- Hub under a scrubbing deck. It holds the brush cover, and a bearing on which a squeegee frame swings round the brush's axis.
- Datum: top of the brush cover, heights upward.
- Brush cover: 3 mm plastic with a 104 mm opening, screwed on from below on a 136 mm circle, through 5.5 mm holes. It clears the brush by 14 mm all round.
- Bearing: 90 × 115 × 13 mm, from 16 to 29 mm, with a 3 mm shim on its inner ring.
- Deck plate: 5 mm thick, underside at 32 mm, 60.2 mm centre hole, which the motor's pilot enters by 2.5 mm from above. Four M6 screws on a 76 mm circle come from below and go on into the motor above.
- The swinging plate, bore 110 mm, turns between 11 and 16 mm. Six screw heads under it, on a 130 mm circle, reach down to 8.8 mm.
- A 36 mm rotating hub reaches up the middle to 17 mm. Its 100 mm flange turns below, with its top at -9 mm.
- Load: 500 N sideways from a snagged squeegee, 91 mm below the bearing's middle.
- Wet; 300 a year.

Bearing and deck plate have to share the brush's axis, so I turn both their seats on one piece of 6061-T6. The cover has no centring seat: its screws leave it up to 0.25 mm off the axis, which its 14 mm round the brush allow. Aluminium stands the wet without a coating, which would spoil the bearing's fit.

The flange is 150 mm across and 8 mm thick, with four M5 threads for the cover. It ends 3 mm below the swinging plate, but only 0.8 mm below that plate's screw heads, so the cover's screws must not stand out of its top: an M5 × 10 ends 1 mm inside. A 97 mm shoulder carries the bearing's inner ring and leaves the outer ring free to turn. The neck is 90 mm with a light press, and ends at 32 mm, level with the shim, so the deck plate lies on both and keeps the ring in place. A 2 mm pilot of 60 mm centres that plate, and stops 0.5 mm short of the motor's.

The 44 mm bore clears the rotating hub by 4 mm all round. The M6 heads hang 6 mm below the underside, 3 mm above the hub's flange. Strength does not decide anything: 500 × 91 gives 46 N m, under 1 MPa in a neck this thick.

CAD program (CadQuery, mm):

```python
"""Deck boss."""

import cadquery as cq

PLATE = 5
SEAT_PRESS = 0.006
SHROUD_Z = 109
SHROUD_PCD = 136
DECK_Z = 141
DECK_PILOT = 60
DECK_PCD = 76
BOSS_D = 150
BOSS_H = 8
SWING_Z = 120
SWING_BEARING = (90, 115, 13)
SWING_SHOULDER = 97

NECK_H = DECK_Z - SHROUD_Z
NECK_R = SWING_BEARING[0] / 2 + SEAT_PRESS
SEAT_H = SWING_Z + PLATE - SHROUD_Z

piece = (
    cq.Workplane("XY")
    .circle(BOSS_D / 2).extrude(BOSS_H)
    .edges("%CIRCLE").chamfer(0.5)
    .faces(">Z").workplane().circle(SWING_SHOULDER / 2).extrude(SEAT_H - BOSS_H)
    .edges(">Z").chamfer(0.5)
    .faces(">Z").workplane().circle(NECK_R).extrude(NECK_H - SEAT_H)
    .edges(">Z").chamfer(0.5)
    .faces(">Z").workplane().circle(DECK_PILOT / 2).extrude(2)
    .edges(">Z").chamfer(0.5)
)

piece = (
    piece.faces(">Z").workplane().hole(2 * 22)
    .edges("%CIRCLE").edges(cq.selectors.RadiusNthSelector(0)).chamfer(0.5)
)

result = (
    piece
    .faces(">Z").workplane().polarArray(DECK_PCD / 2, 45, 360, 4).hole(6.6)
    .faces(">Z").workplane().polarArray(SHROUD_PCD / 2, 45, 360, 4).hole(5)
)
```
